- Final gear and output shaft of a small servo: 1.24 N m at stall, ±90°. One each, 20,000 a year.
- Heights in mm from the lower bearing's underside.
- Lower bearing, 10 × 3, at 0 to 3: its outer ring turns with this part.
- Driving pinion: 11 teeth, module 0.5, 20°, shift +0.4, axis 10.75 away, teeth at 1.75 to 6.0. Above it on the same axis, a 14.48 wheel at 6.0 to 8.0.
- Upper bearing: bore 6, at 9.1 to 12.1. A 6 × 1 seal ring above it, up to 13.4.
- Horn: seats at 17.6 on a 25-tooth spline, 5.9 across, with an M3 screw.
- Sensor coupler: 7.6 × 3.5 × 1.6 with crush ribs, from 3.2, free to shift 0.25 across. The sensor's 3 mm shaft passes through it, up to 5.1.
- Fixed stop faces at 96° each side of neutral, which points away from the pinion; 1.6 off the radial line, down to 6.0.
- Case radius round the gear: 8.6. On the neutral side the case roof slopes down, from 9.0 at 6.5 off the axis to 7.2 at 8.2.

Teeth, stop, shaft, spline and sensor socket must stay in line without play, so they are one piece. A hob would cut through the stop dog, so the part is metal injection moulded, then tapped, case-hardened, ground and nickel plated.

The centres give 32 teeth with a shift of −0.4. The face is 3.8 mm wide and ends 0.45 mm under the neighbouring wheel. The lower bearing slides into a 10.01 mm seat inside the gear.

A 6.6 mm hub passes that wheel with 0.2 mm to spare and forms the upper bearing's shoulder, with 0.15 mm of end float. The journal is 5.99 mm. At the tapped spline, 5.3 mm over the roots with a 3 mm hole, stall torque gives about 47 MPa of shear.

The dog is 3.2 mm wide, to lie flat on the stop faces, and stands on filled teeth that never mesh. The hub is cored from below. A ramp at the end of the spline leads the seal ring onto the journal.

The model, in CadQuery:

```python
"""Output gear. Gear, stop dog, journal and spline in one."""

import math
import cadquery as cq

DRAFT = 0.5
UPPER_SEAM = 23
LEAD_IN = 0.3
GROOVE_H = 0.55
RIM_Z = UPPER_SEAM + GROOVE_H
WELL_DEPTH = 0.5
DECK_Z = RIM_Z - WELL_DEPTH
SHIFT, PRESSURE_ANGLE, ROOT_ROUND = 0.4, 20, 0.5
OUTPUT_BACKLASH = 0.03
OUTPUT_WHEEL = (0.5, 32, -SHIFT, OUTPUT_BACKLASH)  # module, teeth, shift, backlash


def tip_d(gear):
    module, teeth, shift, _ = gear
    return module * (teeth + 2 + 2 * shift)


BEARING_FIT = 0.01
END_PLAY, GEAR_PLAY, BREAK = 0.05, 0.15, 0.1
BUSH_FLANGE_T = 0.3
FACE_GAP = 0.45  # between gears that overlap without meshing: three times their end float
FIRST_STUB_L = 1.1
SECOND_WHEEL_B = 1.3
OUTPUT_B = 3.8
FIRST_PINION_B = SECOND_WHEEL_B + 2 * FACE_GAP
FIRST_Z = DECK_Z + BUSH_FLANGE_T
SECOND_WHEEL_Z = FIRST_Z + FIRST_STUB_L + FACE_GAP
THIRD_Z = FIRST_Z + FIRST_STUB_L + FIRST_PINION_B
BEARING_BORE, BEARING_D, BEARING_W = 6, 10, 3
RING_T = 0.5
RELIEF = 0.2
UPPER_BEARING_Z, LOWER_BEARING_Z = 34, SECOND_WHEEL_Z
JOURNAL_D, LOWER_SEAT_D = BEARING_BORE - BEARING_FIT, BEARING_D + BEARING_FIT
SKIRT_D, SKIRT_H, HUB_D = 12, THIRD_Z - LOWER_BEARING_Z, 6.6
SPLINE_TEETH, SPLINE_D, SPLINE_ROOT_D, SPLINE_LAND, SPLINE_L = 25, 5.9, 5.3, 0.16, 4  # 25-tooth servo spline
SPLINE_TOP, RAMP_L = 42.5, 0.9
OUTPUT_H = SPLINE_TOP - LOWER_BEARING_Z
OUTPUT_FACE = SKIRT_H + OUTPUT_B
SHOULDER_H = UPPER_BEARING_Z - GEAR_PLAY - LOWER_BEARING_Z  # end float between the two shells
TAP_D, TAP_DRILL, TAP_DEPTH, TAP_DRILL_DEPTH = 3, 2.5, 7.8, 8.8
CORE_OUT_D, CORE_OUT_END_D, CORE_OUT_H = 3.4, 3, 2.4
DOG_W, DOG_R, DOG_H, DOG_CHAMFER = 3.2, 8.2, 3, 1.7
COUPLER_L, COUPLER_W, COUPLER_H, COUPLER_R, COUPLER_FLOAT = 7.6, 3.5, 1.6, 0.3, 0.25
END_GRIP = 0.12
CRUSH_R = 0.15


def level(z):
    return cq.Workplane("XY", origin=(0, 0, z))


def polar(radius, angle):
    return radius * math.cos(angle), radius * math.sin(angle)


def teeth_outline(gear):
    """Spur teeth with round roots, one of them on +x."""
    # each involute flank is drawn as one arc through three of its points
    m, z, shift, backlash = gear
    pressure = math.radians(PRESSURE_ANGLE)
    pitch_r, tip_r = m * z / 2, tip_d(gear) / 2
    base_r, root_r = pitch_r * math.cos(pressure), tip_r - 2.25 * m
    flank_r = max(base_r, root_r + ROOT_ROUND * m)
    mid_r = 0.6 * flank_r + 0.4 * tip_r
    thickness = m * (math.pi / 2 + 2 * shift * math.tan(pressure)) - backlash

    def half(r):
        roll = math.acos(base_r / r)
        return thickness / (2 * pitch_r) + math.tan(pressure) - pressure - math.tan(roll) + roll

    step = 2 * math.pi / z
    outline = cq.Workplane("XY").moveTo(*polar(flank_r, -half(flank_r)))
    for middle in (k * step for k in range(z)):
        outline = (
            outline
            .threePointArc(polar(mid_r, middle - half(mid_r)), polar(tip_r, middle - half(tip_r)))
            .threePointArc(polar(tip_r, middle), polar(tip_r, middle + half(tip_r)))
            .threePointArc(polar(mid_r, middle + half(mid_r)), polar(flank_r, middle + half(flank_r)))
            .threePointArc(polar(root_r, middle + step / 2), polar(flank_r, middle + step - half(flank_r)))
        )
    return outline.close()


def spline_outline():
    """The shaft's 25 serrations."""
    step, tip, root = 2 * math.pi / SPLINE_TEETH, SPLINE_LAND / SPLINE_D, SPLINE_LAND / SPLINE_ROOT_D
    corners = ((SPLINE_D, -tip), (SPLINE_D, tip), (SPLINE_ROOT_D, step / 2 - root), (SPLINE_ROOT_D, step / 2 + root))
    points = [polar(d / 2, k * step + a) for k in range(SPLINE_TEETH) for d, a in corners]
    return cq.Workplane("XY").polyline(points).close()


def output_spline():
    """The splined end of the output shaft. Its grooves run out in a ramp, which leads the shaft ring onto the journal."""
    r, c = SPLINE_D / 2, LEAD_IN + BREAK
    lead_in = (
        cq.Workplane("XZ")
        .polyline([(r + c, SPLINE_L), (r, SPLINE_L + c), (r - c, SPLINE_L), (r, SPLINE_L - c)])
        .close()
        .revolve(360, (0, 0, 0), (0, 1, 0))
    )
    ramp = cq.Solid.makeCone(JOURNAL_D / 2, SPLINE_ROOT_D / 2 - END_PLAY, RAMP_L)
    return spline_outline().extrude(SPLINE_L).cut(lead_in).union(cq.Workplane(obj=ramp))


# it is metal injection moulded, as a hob would cut through the stop dog
seat_r = LOWER_SEAT_D / 2

# the dog stands on teeth that never mesh, filled in, and is bevelled under the roof
envelope = (
    cq.Workplane("XZ")
    .polyline([(0, 0), (DOG_R, 0), (DOG_R, OUTPUT_FACE + DOG_H - DOG_CHAMFER),
               (DOG_R - DOG_CHAMFER, OUTPUT_FACE + DOG_H), (0, OUTPUT_FACE + DOG_H)])
    .close()
    .revolve(360, (0, 0, 0), (0, 1, 0))
)
dog = (
    level(OUTPUT_FACE).center(0, DOG_R).rect(DOG_W, 2 * DOG_R).extrude(DOG_H, taper=DRAFT)
    .union(level(SKIRT_H).center(0, DOG_R).rect(DOG_W, 2 * DOG_R).extrude(OUTPUT_B))
    .intersect(envelope)
)
gear = (
    dog
    .union(teeth_outline(OUTPUT_WHEEL).extrude(OUTPUT_B).translate((0, 0, SKIRT_H)))
    .union(level(0).circle(SKIRT_D / 2).extrude(SKIRT_H))
    .union(level(OUTPUT_FACE).circle(HUB_D / 2).extrude(SHOULDER_H - OUTPUT_FACE, taper=DRAFT))
    .union(level(SHOULDER_H).circle(JOURNAL_D / 2).extrude(OUTPUT_H - SPLINE_L - SHOULDER_H))
    .union(output_spline().translate((0, 0, OUTPUT_H - SPLINE_L)))
)

# seat of the lower bearing, socket of the coupler and cored hub
seat = (
    cq.Workplane("XZ")
    .polyline([(0, 0), (seat_r + LEAD_IN, 0), (seat_r, LEAD_IN), (seat_r, BEARING_W), (seat_r - RING_T, BEARING_W),
               (seat_r - RING_T, BEARING_W + RELIEF), (0, BEARING_W + RELIEF)])
    .close()
    .revolve(360, (0, 0, 0), (0, 1, 0))
)
socket = (
    level(BEARING_W + RELIEF)
    .rect(COUPLER_W + 2 * COUPLER_FLOAT, COUPLER_L + 2 * CRUSH_R - END_GRIP)
    .extrude(COUPLER_H)
    .edges("|Z").fillet(COUPLER_R)
)
core = cq.Solid.makeCone(CORE_OUT_D / 2, CORE_OUT_END_D / 2, CORE_OUT_H,
                         pnt=cq.Vector(0, 0, BEARING_W + RELIEF + COUPLER_H))
gear = gear.cut(seat).cut(socket).cut(cq.Workplane(obj=core))
gear = (
    gear.copyWorkplane(level(OUTPUT_H))
    .cboreHole(TAP_DRILL, TAP_D, TAP_DEPTH, TAP_DRILL_DEPTH)
)

result = gear
```
